The throw-away valve body of an adhesive dispenser is held from below by this part, and must come out to the front without a tool.

Datum: the needle's upright axis, and the underside of the body's flange as height zero.
- Body: flange 13 mm in diameter and 2 mm thick; below it a spigot 8 mm in diameter and 11 mm long.
- Bracket: an upright face 28 mm to the left of the axis, from height 6 mm upward. At 56 mm a step faces down, 5 mm deep, with a radius of 2.1 mm in its inner corner. A web stands beside the face, 8 mm behind the axis.
- A hand knob with an M4 stud screws into that face at height 25 mm.
- In use the body must be centred on the axis, at the same height every time.
- An air cylinder above presses the body down with up to 47 N.
- Adhesive will get on it. 120 a year.

I make it an L, milled from 6061 plate 16 mm wide: a 6 mm leg on the bracket's face and a 7 mm foot under the body.

Pushed up, the leg's top meets the step and its rear edge lies along the web, so height and direction repeat without measuring. A recess 13.1 mm across and 1 mm deep centres the flange. Let down by 2 mm, it clears the flange by 1 mm, and the body slides out through a fork 8.2 mm wide that flares to 10.2 mm at the front.

The leg has a slot 4.5 × 28 mm for the knob's stud, so the knob is only loosened and never lost. Beside the slot 11.5 × 6 mm of metal remains. With 47 N at 31 mm, the stress there is about 21 MPa.

The weak point is that only the knob's friction resists the 47 N. A firm hand gives the M4 stud some 600 N, enough for about 100 N of grip at one face.

The model, in CadQuery:

```python
"""Valve slide. Pushed up to its stops and clamped by the knob, its recess centres the valve body. Let down by 2 mm, its fork lets the body out to the front, without a tool.
The origin is on the needle's axis, 1 mm above the underside of the body's flange, so each z here is 1 mm less than the height from that underside. x runs to the right, y to the back."""

import cadquery as cq

VALVE_HALF = 8
SPINE_X = (-28, -20)
SLIDE_T = 6
SLIDE_TOP = 55
KNOB_Z = 24

CLEARANCE = {2: 2.4, 3: 3.4, 4: 4.5, 5: 5.5, 6: 6.6, 8: 9}

x, t, way = SPINE_X[0], SLIDE_T, 4.1
slide = (
    cq.Workplane("XZ")
    .polyline([(x - t, SLIDE_TOP), (x - t, -1 - t), (12, -1 - t), (12, 0), (x, 0), (x, SLIDE_TOP - 2.2), (x - 2.2, SLIDE_TOP)])
    .close()
    .extrude(VALVE_HALF, both=True)
    .edges(cq.selectors.NearestToPointSelector((x, 0, 0)))
    .fillet(2.5)
)
recess = cq.Workplane("XY").circle(13.1 / 2).extrude(-1)
bore = cq.Workplane("XY").circle(way).extrude(-1 - t)
fork = (
    cq.Workplane("XY")
    .polyline([(way, 0), (way, 1 - VALVE_HALF), (way + 1, -VALVE_HALF), (-way - 1, -VALVE_HALF), (-way, 1 - VALVE_HALF), (-way, 0)])
    .close()
    .extrude(-1 - t)
)
slot = cq.Workplane("YZ", origin=(x - t, 0, KNOB_Z + 8)).slot2D(28, CLEARANCE[4], 90).extrude(t)

result = slide.cut(recess).cut(bore).cut(fork).cut(slot)
```
